This upright piece walls one side of a pallet truck's drive bay. Positions are (back from the front face of the truck's 8 mm wall, up from the floor), in mm.

- It joins the wall in front and an end plate at 372 behind.
- A cross beam, 40 deep and 80 high, is welded to it inside, against the wall and from 210 to 290 high. It brings down up to 10 kN from the lift cylinder.
- Three level plates are welded to it outside: 95 to 100 high, from 122 back; 134 to 144 high, from 185 back; and 470 to 482 high, from 93 to 173.
- Lift pivots, 20 mm pins: (157, 162), 3.5 kN; (157, 530), 2.4 kN.
- A ledge inside, top at 321, from 155 to 355, brings up 2.8 kN from the drive.
- The castor arm pivots inside on an M12 screw at (250, 60).
- A 9 kg power pack hangs outside on two M10 screws at (225 and 275, 405); their heads must be flush inside, where the drive lifts past.
- An oil hose crosses at (65, 420).
- Two M5 cable ties outside: (207, 345) and (207, 500).

Keep clear of moving parts ahead of 98 and below 110, whose upper rear corner is rounded to 8. Stay between 30 and 600 high. 600 a year.

So many things meet on this plate that one flat piece is the cheapest way to hold them in true relation. I cut it by laser from 12 mm S355. That thickness gives the M12 castor screw a full diameter of thread and sinks the M10 heads flush. The pin loads are small for it: 3.5 kN on 20 × 12 mm is 15 MPa. So is the cylinder's: 10 kN on the cross beam's 80 mm of height is 10 MPa.

The front foot is notched back to 100 and up to 112 for the moving parts. Behind the notch the plate runs down to 35. It is full length up to the ledge at 321, then steps in and slopes to a top at 575, which leaves 45 mm above the upper pivot.

A 120 × 90 mm window passes the hose with room for its fittings; a second, 200 × 75 mm, lies under the ledge. The pivot holes are reamed in line after the chassis is welded, because its seams would move them.

The part in build123d (millimetres):

```python
"""Bay cheek."""

import math
from build123d import *

SILL = 35
WALL = 8
STROKE = 100
PIN = 20
LUG = 12
PIVOT_Y, LINK_RUN = -43, 200  # the lift's moving pivots, and how far behind them the pivots in this plate lie
CHASSIS_Y = PIVOT_Y + LINK_RUN
CRANK_Z = 112
LINK_Z = 480
HEEL_GATE = (80, 112)
CASTOR_TOP = 100
SWING_BEAM = (50, 50, 4)
SWING_BEAM_AT = (70, CASTOR_TOP - 25)
SWING_PIVOT = (250, 60)
SWING_SCREW = 12
BAY_END = 372
RING_Z = 272
RING_W = 20
RING_BOSS = 3
SLEW_W = 28
SLEW_Z = RING_Z + RING_W + RING_BOSS
DRIVE_SEAT = 2
DRIVE_Z = SLEW_Z + SLEW_W - DRIVE_SEAT
PACK_AT = (250, 405)
PACK_PITCH = 50
PACK_MOUNTS = [(PACK_AT[0] + s * PACK_PITCH / 2, PACK_AT[1]) for s in (-1, 1)]
RISER_Y = 190
RISER_TIES = (345, 500)
TIE_REACH = 17
SUNK_HEAD = 2.24  # ISO 10642: head, in diameters


def outline(*corners):
    """A face through corners (u, v), or (u, v, radius) where they are rounded."""
    points = [Vector(c[:2]) for c in corners]
    if sum(a.cross(b).Z for a, b in zip(points, points[1:] + points[:1])) < 0:
        return outline(*reversed(corners))
    ends, edges = [], []
    for k, corner in enumerate(corners):
        here = points[k]
        back, ahead = (points[k - 1] - here).normalized(), (points[(k + 1) % len(points)] - here).normalized()
        radius, half = corner[2] if len(corner) > 2 else 0, math.radians(back.get_angle(ahead)) / 2
        ends.append((here + back * radius / math.tan(half), here + ahead * radius / math.tan(half)))
        if radius:
            edges.append(Edge.make_three_point_arc(ends[-1][0], here + (back + ahead).normalized() * (radius / math.sin(half) - radius), ends[-1][1]))
    edges += [Edge.make_line(a[1], b[0]) for a, b in zip(ends, ends[1:] + ends[:1])]
    face = Face(Wire.combine(edges)[0])
    return face if face.normal_at().Z > 0 else -face


def holes(d, *places):
    """Round holes in the sketch that is being drawn."""
    with Locations(*places):
        Circle(d / 2, mode=Mode.SUBTRACT)


def window(w, h, r, *places):
    with Locations(*places):
        RectangleRounded(w, h, r, mode=Mode.SUBTRACT)


def lead_in(piece, *diameters, size=0.5):
    """Chamfers both mouths of the bores of these diameters."""
    mouths = [e for e in piece.edges().filter_by(GeomType.CIRCLE) if e.is_closed and any(abs(2 * e.radius - d) < 0.01 for d in diameters)]
    chamfer(mouths, size)


behind = SWING_BEAM_AT[0] + SWING_BEAM[0] / 2 + 5
notch = [(WALL, HEEL_GATE[1]), (behind, HEEL_GATE[1], 10), (behind, SILL)]  # for the rod's clevis and the castors' beam
with BuildPart() as cheek:
    with BuildSketch(Plane.YZ):
        add(outline(*notch, (BAY_END, SILL), (BAY_END, DRIVE_Z), (312, DRIVE_Z, 20), (300, 440, 20), (195, 575, 30), (WALL, 575)))
        window(120, 90, 20, (100, 405))
        window(200, 75, 25, (235, 247))
        holes(PIN, *[(CHASSIS_Y, z) for z in (CRANK_Z + STROKE / 2, LINK_Z + STROKE / 2)])
        holes(SWING_SCREW, SWING_PIVOT)
        holes(5, *[(RISER_Y + TIE_REACH, z) for z in RISER_TIES])
    extrude(amount=LUG / 2, both=True)
    lead_in(cheek, PIN)
    with Locations(*[Pos(-LUG / 2, *p) * Rot(0, -90, 0) for p in PACK_MOUNTS]):
        CounterSinkHole(5.5, SUNK_HEAD * 5, LUG, 90)

result = cheek.part
```
